- Covers the chains that link nine driven rollers along one side of a sack table; 60 a year.
- Datum: the rollers' axis height, and the outer face of the table's side plate, measured inwards. The rollers are 101.6 mm apart, the middle one at the table's middle; the table is 950 mm long.
- The chains run between 27 and 67 mm inwards and reach 34 mm above the axis.
- A fixed wall stands 72 to 74 mm inwards and reaches 41 mm up. It has a 42 mm slot over each 36 mm roller hub, open to the top; the guard must close these slots above the hubs.
- At the upstream end, 23 mm short of the table's end, the wall turns across to the side plate; at the other end a stop plate stands across the table's end. These two close the chain space there, so the guard's own ends may stay open.
- The roller tubes end 82 mm inwards.
- Axle screws with 14 mm heads stand on the side plate's outer face, which can be tapped. The plate is 6 mm thick and ends 19 mm below the axis, but for a tab at each roller, 40 mm wide and up to 20 mm above the axis.
- It must come off without removing a roller, and bear a sack sliding against it.

Removal decides the shape: it has to lift straight up past nine rollers. The guard is a hood folded from one sheet, with the cut-outs for axle screws and hubs open at the bottom.

The outer skirt lies on the side plate, 120 mm high, with 18 mm slots that pass over the axle screws. The top is 46 mm above the axis, which leaves about 10 mm over the chains. The inner skirt drops into the 8 mm between fixed wall and roller tubes. It ends at the axis height, with half-round notches of 21 mm radius, and so closes the wall's slots above the hubs.

At 946 mm long it stops 2 mm short of each table end. Two M6 screws in the outer skirt hold it.

The folds stiffen the sheet, so 1.5 mm steel is enough. It is laser-cut flat, folded twice and powder coated.

The model, in OpenSCAD:

```openscad
// Chain guard. Lifts straight off; y from the side plate's outer face, negative inwards; z from the outer skirt's lower edge, 73.8 below the rollers' axis.

$fn = 96;
eps = 0.01;

CLEAR_M6 = 6.6;  // ISO 273, medium
CHAIN_PITCH = 12.7;  // 08B
TINE_PITCH = 101.6;
TABLE_L = 950;
TABLE_H = 345;
TABLE_FOOT_T = 8;
TABLE_RAIL_H = 70;
ROLLERS = 9;
ROLLER_TEETH = 14;
ROLLER_X = [for (k = [0 : ROLLERS - 1]) (k - (ROLLERS - 1) / 2) * TINE_PITCH];
SHELF_T = 8;
SHELF_Z = TABLE_FOOT_T + TABLE_RAIL_H;
GEARMOTOR_H = 70;
DRIVE_LINKS = 31;
DRIVE_ANGLE = 2 * 360 / ROLLER_TEETH;
GEARMOTOR_Z = SHELF_Z + SHELF_T + GEARMOTOR_H;
ROLLER_Z = GEARMOTOR_Z + DRIVE_LINKS * CHAIN_PITCH * sin(DRIVE_ANGLE);
GUARD_SCREWS = [[-270, 60], [270, 60]];
GUARD_Z = 390;
GUARD_H = 120;
GUARD_W = 78;
GUARD_T = 1.5;
ROLLER_HUB = 36;
HUB_NOTCH = ROLLER_HUB + 6;

t = GUARD_T;
axle = ROLLER_Z - GUARD_Z;

// A rectangle from corner to corner, its two upper corners rounded.
module arch(low, high, r) {
    hull() {
        translate(low) square([high.x - low.x, r]);
        for (x = [low.x + r, high.x - r])
            translate([x, high.y - r]) circle(r);
    }
}

// The section of the bent sheet, with bends of t inside.
module hood() {
    difference() {
        arch([-GUARD_W, 0], [t, GUARD_H], 2 * t);
        arch([-GUARD_W + t, -eps], [0, GUARD_H - t], t);
        // the inner skirt ends at the axle
        translate([-GUARD_W - eps, -eps]) square([GUARD_W / 2, axle + eps]);
    }
}

// Cuts an XZ profile through the skirt whose inner face is at y.
module through_skirt(y) {
    translate([0, y + t + eps, 0])
        rotate([90, 0, 0])
            linear_extrude(t + 2 * eps) children();
}

difference() {
    rotate([90, 0, 90])
        linear_extrude(TABLE_L - 4, center = true) hood();

    through_skirt(0) {
        // over the axle screws
        for (x = ROLLER_X)
            hull()
                for (z = [0, axle])
                    translate([x, z]) circle(d = 18);

        for (p = GUARD_SCREWS)
            translate([p.x, p.y + TABLE_H - GUARD_Z]) circle(d = CLEAR_M6);
    }

    through_skirt(-GUARD_W)
        for (x = ROLLER_X)
            translate([x, axle]) circle(d = HUB_NOTCH);
}
```
